- It takes the body's first hit when a 0.92 kg drone flies nose-first into something.
- Datum: frame centre, y forward; z from the underside of the floor plate.
- Plate: 3 mm thick. Its nose has two horns, with front edges at y = 94.7 for x = 10.3 to 14.3 on each side. Between them the edge lies at y = 91.3. The sides run at x = ±16.6 back to y = 86.5. Corner radius 1.2.
- Upright side plates stand on the horns. Each has an M3 thread, 4.4 mm deep, above a plate hole at (±11.8, 89.7). The screws are M3 x 8, from below.
- The camera lens higher up reaches y = 93.5. A flat wall must meet the bumper before the lens.
- Dry outdoor use, daily crashes.
- 1,000 a year.

Daily hits on a laminate edge call for something soft that springs back, so this is moulded TPU.

It is a shallow tray around the plate's nose. The wall is 1.8 mm thick with 0.15 mm of play, and it follows the horns. Its front lies at y = 96.7, about 3 mm ahead of the lens. The wall rises 4 mm from the plate's underside, 1 mm past its top, so the whole laminate edge is covered.

A 1.5 mm sole lies under the plate and takes the two screws that already hold the side plates. An M3 x 8 then has 8 - 1.5 - 3 = 3.5 mm of thread, inside the 4.4 mm available. The screws bear on soft material, so they need thread lock and a light hand.

The tray ends at y = 87 and is open above, so it slips on from below. Its walls lean out by 1° all the way up, so the mould parts at their rim and steps down to the sole only at the open rear end.

The part in build123d (millimetres):

```python
"""Nose bumper."""

from build123d import *

M3_CLEAR = 3.3
ROUTER_R = 1.2  # corners of the routed plates
MID_NOSE = [(7.3, 91.3), (10.3, 94.7), (14.3, 94.7), (16.6, 91.5), (16.6, 86.5), (14.3, 83.5), (14.3, 49), (16.5, 45), (17.5, 35), (21.5, 30.3)]
FOOT_X = 11.8
FOOT_Y = (89.7, 45)
BUMPER_WALL, BUMPER_SOLE, BUMPER_H, BUMPER_PLAY, BUMPER_Y = 1.8, 1.5, 4, 0.15, 87


def both_sides(half):
    return [*half, *((-x, y) for x, y in reversed(half) if x)]


def outline(points, radius=0):
    """A polygon with rounded corners, facing +z."""
    turning = sum(a[0] * b[1] - b[0] * a[1] for a, b in zip(points, [*points[1:], points[0]]))
    with BuildSketch() as sketch:
        Polygon(*(points if turning > 0 else points[::-1]), align=None)
        if radius:
            fillet(sketch.vertices(), radius)
    return sketch.sketch


with BuildPart() as bumper:
    for grow, z, height, mode in ((BUMPER_PLAY + BUMPER_WALL, -BUMPER_SOLE, BUMPER_SOLE + BUMPER_H, Mode.ADD), (BUMPER_PLAY, 0, BUMPER_H, Mode.SUBTRACT)):
        with BuildSketch(Plane.XY.offset(z)):
            add(outline(both_sides([*MID_NOSE[:4], (MID_NOSE[3][0], 70)]), ROUTER_R))
            offset(amount=grow)
        extrude(amount=height, taper=-1, mode=mode)
    with Locations((0, BUMPER_Y, 0)):
        Box(50, 30, 20, align=(Align.CENTER, Align.MAX, Align.CENTER), mode=Mode.SUBTRACT)
    with Locations(*both_sides([(FOOT_X, FOOT_Y[0])])):
        Hole(M3_CLEAR / 2)

result = bumper.part
```
